The servo's arm: double-ended, for steering links of 1.4 mm wire, with a choice of lever lengths on each side and the furthest at least 22 mm out.

Datum is the foot of the output spline. The spline has 25 teeth, 5.8 over the tips and 5.2 at the roots, and runs from 0 to 3.0. The shaft is tapped M3 from its top, 5.8 deep; the screw is 6 long with a head 5.6 across and 2.4 high. The cover's top lies at −0.8.

The links run between 5 and 8 above the datum. Nothing may stand higher than 11 or swing outside a 62 mm circle.

Stall torque is 1.32 N m, reversing. It lives outdoors on a car, at a middling price. 20,000 a year.

At this price and number the arm is moulded, in PA6-GF30. The spline decides whether plastic will do. 1320 / 2.75 = 480 N is shared by 25 teeth, 19 N each on about 0.3 x 2.5 mm, or 26 MPa, which the material carries.

The socket is 0.03 mm under the spline for a push fit without play, in an 8.8 mm hub that leaves 1.5 mm of wall.

The arms are a 2.1 mm plate from 5.3 to 7.4, tapering toward tips of 4.2 mm radius, 55.8 mm overall. A stall puts 1320 / 24.5 = 54 N on the outer hole; at the ends of the ribs, 9.1 mm out, bending is 54 x 15.4 / 42 = 20 MPa. Three ribs on each side of the hub stiffen the roots.

Each arm has five 1.5 mm holes from 11.9 to 24.5 mm. The screw head sits in a well at 4.0, below the top at 8.6, and clamps a 1.0 mm floor onto the shaft.

The part in build123d (millimetres):

```python
"""Horn."""

from math import acos, cos, pi, sin
from build123d import *

UP = (Align.CENTER, Align.CENTER, Align.MIN)
BLEND_R = 0.2
PRESS = 0.03
Z_SPLINE_TOP = 41.2
SPLINE_TEETH = 25
SPLINE_D = 5.8
SPLINE_ROOT_D = 5.2
HORN_THREAD = 3.0
Z_HORN, Z_HORN_PLATE, HORN_T, HORN_HUB_D = 38.2, 43.5, 2.1, 8.8
HORN_REACH, HORN_TIP_R, HORN_ROOT_R = 23.7, 4.2, 6.3
HORN_HOLES, HORN_HOLE_D, HORN_HOLE_FIRST, HORN_HOLE_PITCH = 5, 1.5, 11.9, 3.15
CAP_R, CAP_H, CAP_EDGE_R, COLLAR_H = 6.05, 1.2, 0.7, 0.5
HORN_RIB_W, HORN_RIB_Y, HORN_RIB_FOOT, HORN_RIB_TOP, HORN_RIB_CREST_R = 1.3, 4.6, 9.1, 4.4, 4.0
WELL_D, WELL_STEP_D, WELL_STEP = 7.8, 6.4, 0.9
Z_HORN_SEAT = 42.2


def polar(r, angle):
    return r * cos(angle), r * sin(angle)


def level(z, base=0.0):
    """The plane at height z, in a piece whose own zero lies at height base."""
    return Plane.XY.offset(z - base)


def spline_points(tight=0.0):
    """The corners of the output spline, with the middle of a tooth on +x; a socket is smaller by tight."""
    pitch, tip, root = 2 * pi / SPLINE_TEETH, (SPLINE_D - tight) / 2, (SPLINE_ROOT_D - tight) / 2
    tooth = ((root, -0.4), (tip, -0.1), (tip, 0.1), (root, 0.4))
    return [polar(r, (k + share) * pitch) for k in range(SPLINE_TEETH) for r, share in tooth]


z_plate = Z_HORN_PLATE - Z_HORN
z_face = z_plate + HORN_T
lean = acos((HORN_ROOT_R - HORN_TIP_R) / HORN_REACH)
root, tip = Vector(polar(HORN_ROOT_R, lean)), Vector(polar(HORN_TIP_R, lean)) + (HORN_REACH, 0)
with BuildPart() as ribs:
    with BuildSketch(level(z_face)):
        with GridLocations(0, HORN_RIB_Y, 1, 3):
            SlotOverall(2 * HORN_RIB_FOOT, HORN_RIB_W)
    extrude(amount=CAP_H)
    with BuildSketch(Plane.XZ.shift_origin((0, 0, z_face))) as side:
        Polygon((-HORN_RIB_FOOT - 0.3, 0), (HORN_RIB_FOOT + 0.3, 0), (HORN_RIB_TOP, CAP_H), (-HORN_RIB_TOP, CAP_H), align=None)
        fillet(side.vertices().group_by(Axis.Y)[-1], HORN_RIB_CREST_R)
    extrude(amount=HORN_ROOT_R, both=True, mode=Mode.INTERSECT)
with BuildPart() as horn:
    with BuildSketch(level(z_plate)):
        with BuildLine():
            ThreePointArc((-root.X, root.Y), (0, HORN_ROOT_R), root)
            Line(root, tip)
            Line((-root.X, root.Y), (-tip.X, tip.Y))
            mirror(about=Plane.XZ)
            for side in (-1, 1):
                ThreePointArc((side * tip.X, tip.Y), (side * (HORN_REACH + HORN_TIP_R), 0), (side * tip.X, -tip.Y))
        make_face()
    extrude(amount=HORN_T, dir=(0, 0, 1))
    fillet(horn.edges().group_by(Axis.Z)[-1], BLEND_R)
    with BuildSketch(Plane.XZ) as hub:
        Polygon((0, 0), (HORN_HUB_D / 2, 0), (HORN_HUB_D / 2 + 0.1, z_plate - COLLAR_H), (CAP_R, z_plate - COLLAR_H), (CAP_R, z_face + CAP_H), (0, z_face + CAP_H), align=None)
        fillet(hub.vertices().group_by(Axis.Y)[-1].sort_by(Axis.X)[-1], CAP_EDGE_R)
    revolve(axis=Axis.Z)
    add(ribs.part)
    with BuildSketch(Plane.XZ):
        z_step, z_seat = z_face + CAP_H - WELL_STEP, Z_HORN_SEAT - Z_HORN
        Polygon((0, 0), (HORN_THREAD / 2 + 0.1, 0), (HORN_THREAD / 2 + 0.1, z_seat), (WELL_STEP_D / 2 - 0.05, z_seat), (WELL_STEP_D / 2, z_step - 0.5),
                (WELL_D / 2 - 0.05, z_step), (WELL_D / 2, z_face + CAP_H), (0, z_face + CAP_H), align=None)
    revolve(axis=Axis.Z, mode=Mode.SUBTRACT)
    with BuildSketch():
        Polygon(*spline_points(PRESS), align=None)
    extrude(amount=Z_SPLINE_TOP - Z_HORN, mode=Mode.SUBTRACT)
    Cone(SPLINE_D / 2 + 0.15, SPLINE_ROOT_D / 2 - 0.05, 0.5, align=UP, mode=Mode.SUBTRACT)
    with Locations([(side * (HORN_HOLE_FIRST + k * HORN_HOLE_PITCH), 0) for side in (-1, 1) for k in range(HORN_HOLES)]):
        Hole(HORN_HOLE_D / 2)

result = horn.part
```
